600,000 a year: a small closure that keeps a thin-walled bellows neck on its barbed spigot and down in its seat. It is shut by thumb at assembly and opened only for repair, with a small blade.

All positions are from the neck's centre line, y left, z up.
- The neck is 8.6 mm across where you hold it. Just beside you, toward the bellows, the barb swells it to 9.3 mm. Close on your other side the neck has a moulded bead of 9.4 mm.
- The seat supports the lower half in a half-round of 8.6 mm. Its edges reach up to z = -0.9 and out to y = ±5.6.
- You work in a slot 2.4 mm wide between the seat's cheeks.
- At the left the seat has a pin of 1.5 mm at y 6.4, z 1.2.
- At the right it has a tooth whose underside runs from y -4.8, z -2.4 to y -5.6, z -2.54.

At -60 kPa the bellows tries to pull the neck off its spigot with about 7 N. Expect sweat and wiping.

Acetal is springy, slides well and ignores water, which suits a clip that snaps at both ends. The whole piece is one flat profile, 2.2 mm wide, so it moulds with no slides, and it has 0.1 mm of play to each cheek.

Its ring closes to 8.4 mm on the 8.6 mm neck. That pinches the thin wall onto the spigot, and when the bellows pulls, the neck's 9.4 mm bead can't pass. The band is 1.3 mm thick.

The eye has a 1.6 mm bore and a 1.3 mm mouth, so it snaps over the 1.5 mm pin. When the clip is shut the mouth faces sideways, and an upward pull bears on the closed part of the eye.

At the other side a leg passes outside the tooth and hooks 0.75 mm under it. The hook follows the tooth's slope, which draws it in. A rounded pad, 3.4 x 3.6 mm, stands above the seat for the thumb.

CAD program (build123d, mm):

```python
"""Neck clip."""

import math
from build123d import *

LEAD_IN = 0.5
CRADLE_D = 8.6
PIN_AT = (6.4, 1.2)
PIN_D = 1.5
LIP_DEPTH, LIP_OUT = 0.9, 5.6
TOOTH_ROOT, TOOTH_DEPTH, TOOTH_RAKE = 4.8, 2.4, 10  # the catch, at the right; its rake draws the hook in
FOOT_WIDTH = 16
CLIP_WIDTH, CLIP_BAND, EYE_D = 2.2, 1.3, 4
CLIP_SQUEEZE, CLIP_GAP, CLIP_PLAY = 0.1, 0.3, 0.05  # shut, it pinches the neck behind the barb with 10 to 20 N
EYE_MOUTH, CLIP_LEG, HOOK_LENGTH = 1.3, 1.4, 1.8
LATCH_WIDTH, LATCH_HEIGHT, LATCH_RADIUS, LATCH_BLEND = 3.4, 3.6, 1.3, 0.6
TOOTH_TIP = (-LIP_OUT, -TOOTH_DEPTH - (LIP_OUT - TOOTH_ROOT) * math.tan(math.radians(TOOTH_RAKE)))
cradle = CRADLE_D

radius, end, inner = cradle / 2 - CLIP_SQUEEZE, CLIP_GAP - LIP_DEPTH, -LIP_OUT - 2 * CLIP_PLAY
catch, nose = TOOTH_TIP[1] - CLIP_PLAY, (-TOOTH_ROOT - CLIP_PLAY, -TOOTH_DEPTH - CLIP_PLAY)
outer, tip = inner - CLIP_LEG, catch - HOOK_LENGTH
with BuildPart() as part:
    with BuildSketch(Plane.YZ) as profile:
        Circle(radius + CLIP_BAND)
        Polygon((0, 0), (-LIP_OUT, end), (-FOOT_WIDTH, end), (0, -FOOT_WIDTH), PIN_AT, align=None, mode=Mode.SUBTRACT)
        with Locations(PIN_AT):
            Circle(EYE_D / 2)
        Polygon((0, 0), PIN_AT, (PIN_AT[0], PIN_AT[1] + EYE_D / 2), (0, radius + CLIP_BAND / 2), align=None)
        with Locations((outer - LEAD_IN, end + LIP_DEPTH)):
            RectangleRounded(LATCH_WIDTH, LATCH_HEIGHT, LATCH_RADIUS, align=Align.MIN)
        Polygon((0, end), (inner, end), (inner, catch), nose, (nose[0], nose[1] - CLIP_GAP), (inner - CLIP_GAP, tip), (outer, tip), (outer, LATCH_HEIGHT / 2), (0, LATCH_HEIGHT / 2), align=None)
        fillet([corner for corner in profile.vertices() if corner.X < 0 < corner.Y and math.isclose(corner.center().length, radius + CLIP_BAND)], LATCH_BLEND)
        Circle(radius, mode=Mode.SUBTRACT)
        with Locations(PIN_AT):
            Circle(PIN_D / 2 + CLIP_PLAY, mode=Mode.SUBTRACT)
            Rectangle(EYE_D, EYE_MOUTH, align=(Align.MIN, Align.CENTER), mode=Mode.SUBTRACT)
    extrude(amount=CLIP_WIDTH / 2, both=True)

result = part.part
```
